Two side plates of a pasta machine, 1.2 mm thick, must be held with their inner faces 75 mm either side of the middle. This rod joins them at the front. The right plate has a 6.2 mm hole and takes an M6 nut 5.2 mm high.

The left plate has a reamed 7 mm hole. Outside it come a spacer 7 mm long with a 7.2 mm bore, a 2.5 mm brace with another reamed 7 mm hole, and an M6 nut 3.2 mm high. The brace carries a roller's shaft, so the rod must align it with the left plate. It can push sideways on the rod with up to 250 N. Covers leave room to 90.9 mm from the middle at each end. Yearly need: 100,000.

The rod does two jobs: it spaces the plates and it dowels the brace. I turn it from 9 mm C45 bar and nickel plate it.

Shoulders 150 mm apart set the frame's width when the nuts pull the plates against them. On the left a plain pilot of 6.95 mm runs through plate and spacer, with 0.05 mm of clearance in the reamed holes. It ends 84.5 mm from the middle, 1.3 mm into the brace. The nut therefore clamps the brace and never lands on the pilot's end. The side load bears on the pilot with at most 250 / (6.95 x 1.1) = 33 MPa, taking off its small chamfer.

M6 threads finish both ends, at 90 mm on the left and 83 mm on the right. Each stands 1 to 2 mm out of its nut and stays inside the cover.

The part in CadQuery (millimetres):

```python
"""Front tie rod."""

import cadquery as cq

HALF = 75
PLATE_T = 1.2
ROD_BAR = 9
ROD_D = 6
ROD_ENDS = (-90, 83)
PILOT_HOLE = 7
SPACER_L = 7
BRACE_X = HALF + PLATE_T + SPACER_L
PILOT = PILOT_HOLE - 0.05, -BRACE_X - 1.3  # diameter, and where it ends in the brace
BRACKET_T = 2


def turned(points):
    """A body of revolution about Z, from (radius, height) corners."""
    return cq.Workplane("XZ").polyline(points).close().revolve(360, (0, 0, 0), (0, 1, 0))


def shouldered_rod(bar, half, thread, start, end, pilot=None):
    """The nuts clamp the plates against its shoulders, which set the frame's width."""
    r, c = thread / 2, 0.5
    shank = [(r, pilot[1]), (pilot[0] / 2 - 0.2, pilot[1]), (pilot[0] / 2, pilot[1] + 0.2), (pilot[0] / 2, -half)] if pilot else [(r, -half)]
    return turned([(0, start), (r - c, start), (r, start + c), *shank, (bar / 2, -half), (bar / 2, half),
                   (r, half), (r, end - c), (r - c, end), (0, end)])


rear = False

result = shouldered_rod(ROD_BAR, HALF - BRACKET_T if rear else HALF, ROD_D, *ROD_ENDS, PILOT)
```
